This pinion turns a test-head fork through a large gear ring of 135 teeth, module 4, 20° pressure angle, 324 mm from the pinion's axis.

Take the front face of the support bearing as datum. The bearing's inner ring is 33.6 mm across. A 25 mm gearbox shaft with an 8 mm wide parallel key comes through it and ends 52.5 mm ahead. From 0 to 20 mm the pinion passes through a 44 mm hole in a fixed plate. The ring's teeth lie from 48 to 68 mm, and at 68 mm the turning fork plate begins. An M10 cap screw with a 30 mm washer, 2.5 mm thick, holds the pinion on the shaft's end.

Torque is 60 N m, with peaks of 90, at 5 rpm in both directions. Grease, indoors. We need 20 a year.

The centre distance leaves no choice of teeth: 2 × 324/4 − 135 = 27, enough to avoid undercut. I turn the blank in C45, broach the keyway and hob the teeth on the bore, so they run true to the shaft.

The pinion is 66 mm long and stops 2 mm short of the fork plate. Its 22 mm of teeth overlap the ring by 18 mm. At peak, 90 N m on a 54 mm radius is 1.67 kN, or roughly 65 MPa at the tooth's root.

Screw head and washer need 12.5 mm, and there is no room for them in front. They sit in a recess 34 mm across and 13 mm deep, and the shaft ends half a millimetre below its floor, so the screw clamps the pinion and not the shaft.

Behind the teeth the hub is 40 mm across, 2 mm clear of the hole all round. Its last 2 mm step down to 33 mm, so that it bears on the bearing's inner ring alone. A plain keyway's corners would leave only 0.2 mm of wall in this step, and the broach would tear it, right beside the bearing. So the keyway is open outward through the step, 8 mm wide over the full 2 mm, and I mill this opening before I broach; the rest of the step still bears on the ring.

The part in build123d (millimetres):

```python
"""Twist pinion. z = 0 is its front end; the bearing's front face, the brief's datum, is at z = -66."""

import math
from build123d import *

UP = (0, 0, 1)
DOWN = (0, 0, -1)
FRONT = (1, 0, 0)
BACK = (-1, 0, 0)
FAR = (0, 1, 0)
HANGING = (Align.CENTER, Align.CENTER, Align.MAX)
LEAD_IN = 0.5
KEY_W = 8
KEY_H = 7
KEY_SEAT = 4
KEY_PLAY = 0.3
OUTPUT_D = 25  # the gearbox shaft
TWIST_MODULE = 4
PINION_TEETH = 27
PINION_FACE, PINION_L, PINION_HUB, PINION_RECESS = 22, 66, 33, (34, 13)
ADAPTER_EYE = 44


def at(x=0, y=0, z=0, way=UP, x_way=None):
    """A place whose z points along way."""
    return Plane((x, y, z), x_way or (FAR if way in (FRONT, BACK) else FRONT), way).location


def drilled(d, places, depth=None):
    with Locations(*places):
        Hole(d / 2, depth)


def seat(d, places, depth=None):
    """A bore that takes a pin or a bearing, with its lead-in."""
    with Locations(*places):
        CounterSinkHole(d / 2, d / 2 + LEAD_IN, depth, counter_sink_angle=90)


def keyway(bore):
    """DIN 6885 in a hub on the z axis, toward +x."""
    with Locations((bore / 2 + KEY_H - KEY_SEAT + KEY_PLAY, 0)):
        Box(KEY_H, KEY_W, 400, align=(Align.MAX, Align.CENTER, Align.CENTER), mode=Mode.SUBTRACT)


def gear_outline(module, teeth):
    """Involute teeth of 20 degrees, one on +x."""
    pitch, angle = module * teeth / 2, math.radians(20)
    base, root, tip = pitch * math.cos(angle), pitch - 1.25 * module, pitch + module
    involute = lambda a: math.tan(a) - a
    half = lambda r: (math.pi * module / 2 - backlash(module)) / (2 * pitch) + involute(angle) - involute(math.acos(min(base / r, 1)))
    point = lambda r, side, tooth=0: (r * math.cos(math.tau * tooth / teeth + side * half(r)), r * math.sin(math.tau * tooth / teeth + side * half(r)))
    fillet_share = min(1, 30 / teeth) ** 2  # the hob leaves less of a fillet in a large wheel
    foot = root + 0.35 * module * fillet_share
    radii = (max(base, foot), pitch, tip)
    spread = 1 + 0.25 * module * fillet_share / root / half(root)
    floor = [point(foot, 1), point(root, spread), point(root, -spread, 1), point(foot, -1, 1)]
    with BuildLine() as tooth:
        ThreePointArc(*(point(r, -1) for r in radii))
        Line(point(tip, -1), point(tip, 1))
        ThreePointArc(*(point(r, 1) for r in radii[::-1]))
        Polyline(*([point(base, 1), *floor, point(base, -1, 1)] if base > foot else floor))
    return Face(Wire([Rot(0, 0, 360 * k / teeth) * edge for k in range(teeth) for edge in tooth.edges()]))


def backlash(module):
    return 0.06 * module


with BuildPart() as pinion:
    extrude(gear_outline(TWIST_MODULE, PINION_TEETH), amount=-PINION_FACE)
    Cylinder(PINION_HUB / 2, PINION_L, align=HANGING)
    Cylinder(ADAPTER_EYE / 2 - 2, PINION_L - 2, align=HANGING)
    drilled(PINION_RECESS[0], [at()], PINION_RECESS[1])
    seat(OUTPUT_D, [at(z=-PINION_L, way=DOWN)])
    keyway(OUTPUT_D)
    with Locations((0, 0, -PINION_L)):  # the keyway is open through the rear step, where its wall would tear
        Box(PINION_HUB, KEY_W, 2, align=(Align.MIN, Align.CENTER, Align.MIN), mode=Mode.SUBTRACT)

result = pinion.part
```
